Holds the upper bearing of a sail's vertical shaft above a vessel's stern. Heights are from the underside of a 4 mm mounting plate, which has a 48 mm bore on the shaft's axis.

Requirements:
- Bearing 7206 (62 mm outside, 16 mm wide) from z 32 to 48. Its inner ring rests on a 36 mm shaft collar that comes up from below.
- The play is taken out by pressing the outer ring down from above, so it must be free to settle.
- A gland with a 62 mm spigot and an 80 mm flange closes the top at z 54, with four M4 screws on a 71 mm circle. Its spigot carries an O-ring 58 × 2 at z 51.2, which seals in the bearing's seat.
- 1,500 N sideways at the bearing, from any direction.
- Seawater must reach neither the bearing nor the space below the plate.
- Room: 120 mm across up to z 12; 92 mm above z 16.
- Ten a year.

The bearing must sit true to the plate's bore, so both fits are turned on one piece of 6061. A 47.94 mm pilot centres it in the plate, and a 100 × 8 mm flange spreads the tilting load: 1,500 N × 36 mm = 54 N m.

Six M5 screws come up from below into blind threads on a 64 mm circle. The O-ring groove lies outside them, from 80 to 88.2 mm, so no screw hole leads water in. At 2.3 mm deep it squeezes a 3 mm ring by 23%.

The 62 mm seat goes down to z 31, 1 mm below the bearing. The outer ring never lands on the floor, so the gland and its shim alone set the play. Below that, a 40 mm bore clears the shaft's collar by 2 mm all round.

The body is 80 mm across, which leaves a 9 mm wall for the gland's M4 threads. It is painted, with the fits masked.

The part in OpenSCAD (millimetres):

```openscad
// Bearing sleeve.

$fn = 180;
eps = 0.01;

STERN_PLATE = [276, 570, 4];
MAIN_BEARING = [30, 62, 16];
UPPER_BEARING_Z = 32;
SLEEVE_D = 80;
SLEEVE_TOP = 54;
SLEEVE_FLANGE = [100, 8];
SLEEVE_PCD = 64;
SLEEVE_PILOT = 48;
SLEEVE_BORE = 40;
GLAND_PCD = 71;
PITCH = [[3, 0.5], [4, 0.7], [5, 0.8], [6, 1], [8, 1.25], [10, 1.5], [12, 1.75]];
SLEEVE_GROOVE = [80, 88.2, 2.3];  // inside, outside, depth, for an O-ring 80 x 3

foot = STERN_PLATE[2];

module circle_of(pcd, count, start = 0) {
    for (k = [0 : count - 1])
        rotate([0, 0, start + 360 * k / count])
            translate([pcd / 2, 0, 0])
                children();
}

// A hole that goes down from the origin.
module hole(d, depth) {
    translate([0, 0, -depth])
        cylinder(d = d, h = depth + eps);
}

// Blind thread, drilled three pitches deeper.
module tapped(d, depth) {
    pitch = lookup(d, PITCH);
    hole(d, depth);
    hole(d - pitch, depth + 3 * pitch);
}

function toward(p, q, distance) = p + distance * (q - p) / norm(q - p);

// Revolves a section of [diameter, z] corners about Z; a third number chamfers that corner.
module turned(corners) {
    points = [for (c = corners) [c[0] / 2, c[1]]];
    n = len(points);
    outline = [
        for (k = [0 : n - 1])
            let (c = corners[k], beside = [points[(k + n - 1) % n], points[(k + 1) % n]])
                each len(c) > 2
                    ? [for (q = beside) toward(points[k], q, c[2])]
                    : [points[k]]
    ];
    rotate_extrude()
        polygon(outline);
}

module sleeve_blank() {
    pilot = SLEEVE_PILOT - 0.06;
    seat = MAIN_BEARING[1];
    floor_z = UPPER_BEARING_Z - 1;
    d = SLEEVE_FLANGE[0];
    t = SLEEVE_FLANGE[1];
    turned([
        [SLEEVE_BORE, 0],
        [pilot, 0, 0.5],
        [pilot, foot],
        [d, foot],
        [d, foot + t, 0.5],
        [SLEEVE_D, foot + t],
        [SLEEVE_D, SLEEVE_TOP, 0.5],
        [seat, SLEEVE_TOP, 0.8],
        [seat, floor_z],
        [SLEEVE_BORE, floor_z]
    ]);
}

module groove() {
    inside = SLEEVE_GROOVE[0];
    outside = SLEEVE_GROOVE[1];
    depth = SLEEVE_GROOVE[2];
    translate([0, 0, foot - eps])
        linear_extrude(depth + eps)
            difference() {
                circle(d = outside);
                circle(d = inside);
            }
}

difference() {
    sleeve_blank();
    groove();

    // from below, inside the seal
    translate([0, 0, foot])
        circle_of(SLEEVE_PCD, 6, 30)
            rotate([180, 0, 0])
                tapped(5, 10);

    translate([0, 0, SLEEVE_TOP])
        circle_of(GLAND_PCD, 4, 45)
            tapped(4, 10);
}
```
